- Links a winch line to the cargo hook under a drone.
- Load: 40 kg, 392 N, straight along the axis.
- Above: a braided line, 2.5 mm thick, that ends in a spliced eye.
- Below: a hook ring with a spoke 5 mm thick and an 11 mm hole, and under it the hook's body with an M10 thread 15 mm deep. The stem must clamp the ring against that body.
- With the hook wound in, the winch's line guide stands 76 mm above the ring's upper face. The stem must stay below it.
- Crews take hold of it with gloves to steady the hook.
- Wet, muddy use; 2,000 a year.

Everything here is round and loaded along its axis, so the stem is turned from 6061-T6 bar in two chuckings.

At the bottom an M10 stud, 19 mm long, passes the 5 mm spoke and leaves 14 mm in the hook's body. The thread's relief, 7.8 mm across, is the thinnest section: 392 N on 48 mm² is 8 MPa.

A body 36 mm across and 40 mm long gives a gloved hand a grip. Its flat underside clamps the ring. A cone leads up to a 16 mm neck, so nothing catches as the hook is drawn in.

The line's eye passes through a 5 mm cross hole in the neck, twice the line's thickness. The loaded line bends up over the hole's mouths and over the neck's top edge: left sharp, they can cut it and drop the load. Both mouths and that top edge are therefore rounded to a radius of 2 mm and polished. This is why the neck is 16 mm thick: on 14 mm, the radius would not run smoothly round the hole's sides. The top stands 66 mm above the ring, 10 mm short of the line guide.

The model, in CadQuery:

```python
"""Hook stem."""

import cadquery as cq

EYE_R = 2  # the loaded line bends over the cross hole's mouths and the neck's top edge
STEM_PROFILE = [(4, -19), (5, -18), (5, -3), (3.9, -3), (3.9, 0), (18, 0), (18, 40), (8, 50), (8, 66)]

stem = (
    cq.Workplane("XZ")
    .polyline([(0, -19), *STEM_PROFILE, (0, 66)])
    .close()
    .revolve(360, (0, 0), (0, 1))
    .faces(">Z")
    .edges()
    .fillet(EYE_R)
)

# for the line's spliced eye
eye = cq.Workplane("XZ", origin=(0, 0, 59)).circle(5 / 2).extrude(9, both=True)
stem = stem.cut(eye)
stem = stem.edges().filter(lambda e: abs(e.Center().y) > 7).fillet(EYE_R)  # the hole's two mouths

result = stem
```
